Endless belt for one track of a 45 kg tank crawler; 24 needed a year.

- Sizes run from the line between the two axles, which are 288.6 mm apart and adjustable by 5 mm either way.
- Driven by two sprockets of 40 mm radius with 16 round gaps, each of 3.8 mm radius, centred 40.5 mm out. They bear from 28 to 37 mm either side of the middle.
- Idler and slide rails support it at 37 mm. Both carry a central rib 11 mm wide that rises to 40 mm.
- Side plates stand 39 mm either side of the middle.
- Fixed structure: 57 mm above the line, but 52 mm where the arm's bracket overhangs the front of one track's belt, and skids 34 mm below it. The belt must reach the floor past the skids.
- Pull up to 286 N, weight 220 N, soft alkaline sludge.
- It must not stretch off its pitch.

Pitch comes first. Sixteen gaps on a 42 mm pitch radius give 16.49 mm, and 51 teeth make 841 mm, which fits the axles.

NBR is pressed round an endless aramid ply, 1 x 72 mm, that lies on the pitch line and holds the length. The belt is 76 mm wide, which leaves 1 mm to each side plate. The ply stands on one edge in the mould, so it is bare there; 4 mm of rubber covers its other edge.

The back is 4 mm thick. Round teeth inside and lugs outside stand at the same stations, so the thin parts between them do the bending. Lugs reach 50 mm: 16 mm below the skids and 7 mm clear above, but only 2 mm clear under the arm's bracket.

A channel 12 mm wide through the teeth takes the rib with 0.5 mm of play each side. Because it undercuts the teeth, the mould's core has to collapse inward.

The model, in CadQuery:

```python
"""Track belt."""

import math
import cadquery as cq

AXLE_Z = 50
SPROCKET_R, SPROCKET_TEETH, BELT_TEETH, BELT_T, BELT_W = 40, 16, 51, 4, 76
BELT_TOOTH_R, BELT_TOOTH_H, LUG_ROOT, LUG_TIP, LUG_W, BELT_PLY = 3.5, 3, 8, 5, 66, (1, 72)
GUIDE_W = 11
GUIDE_PLAY = 0.5
BELT_PITCH = 2 * math.pi * (SPROCKET_R + BELT_T / 2) / SPROCKET_TEETH
AXLE_X = (BELT_TEETH - SPROCKET_TEETH) * BELT_PITCH / 4
IDLER_R = SPROCKET_R - BELT_TOOTH_H


def belt_stations():
    """A place for each tooth on the line between the axles, with x pointing outward."""
    r, quarter, straight = SPROCKET_R + BELT_T / 2, SPROCKET_TEETH * BELT_PITCH / 4, 2 * AXLE_X
    for k in range(BELT_TEETH):
        s = (k * BELT_PITCH + quarter + 1e-9) % (BELT_TEETH * BELT_PITCH)
        turn = 180.0 if s > 2 * quarter + straight else 0.0
        s %= 2 * quarter + straight
        x = max(s - 2 * quarter, 0) - AXLE_X
        angle = 90 + math.degrees(min(s, 2 * quarter) / r)
        yield cq.Location((0, 0, 0), (0, 0, 1), turn) * cq.Location((x, 0, 0), (0, 0, 1), angle)


def belt_ridges(ridge):
    return cq.Workplane("XY").pushPoints(list(belt_stations())).eachpoint(lambda loc: ridge.val().moved(loc))


def belt_ring(outer_r, inner_r, wide):
    """A band around both axles, standing on the lower edge of the belt."""
    return (
        cq.Workplane("XY", origin=(0, 0, -BELT_W / 2))
        .slot2D(2 * AXLE_X + 2 * outer_r, 2 * outer_r)
        .slot2D(2 * AXLE_X + 2 * inner_r, 2 * inner_r)
        .extrude(wide)
    )


def belt_ply():
    """The cord ply lies on the pitch line, and stands on one edge in the mould."""
    t, wide = BELT_PLY
    pitch_r = SPROCKET_R + BELT_T / 2
    return belt_ring(pitch_r + t / 2, pitch_r - t / 2, wide)


back, tip, channel = SPROCKET_R + BELT_T, AXLE_Z, GUIDE_W / 2 + GUIDE_PLAY
inside = (
    cq.Workplane("XY")
    .slot2D(2 * AXLE_X + 2 * SPROCKET_R, 2 * SPROCKET_R)
    .extrude(channel, both=True)
)
tooth = (
    cq.Workplane("XY", origin=(0, 0, -BELT_W / 2))
    .moveTo(IDLER_R + BELT_TOOTH_R, 0)
    .circle(BELT_TOOTH_R - 0.05)
    .extrude(BELT_W)
)
lug = (
    cq.Workplane("XY", origin=(0, 0, -LUG_W / 2))
    .polyline([(back - 1, -LUG_ROOT / 2), (tip, -LUG_TIP / 2), (tip, LUG_TIP / 2), (back - 1, LUG_ROOT / 2)])
    .close()
    .extrude(LUG_W)
)

result = (
    belt_ring(back, SPROCKET_R, BELT_W)
    .union(belt_ridges(tooth))
    .cut(inside)
    .union(belt_ridges(lug))
    .cut(belt_ply())
)
```
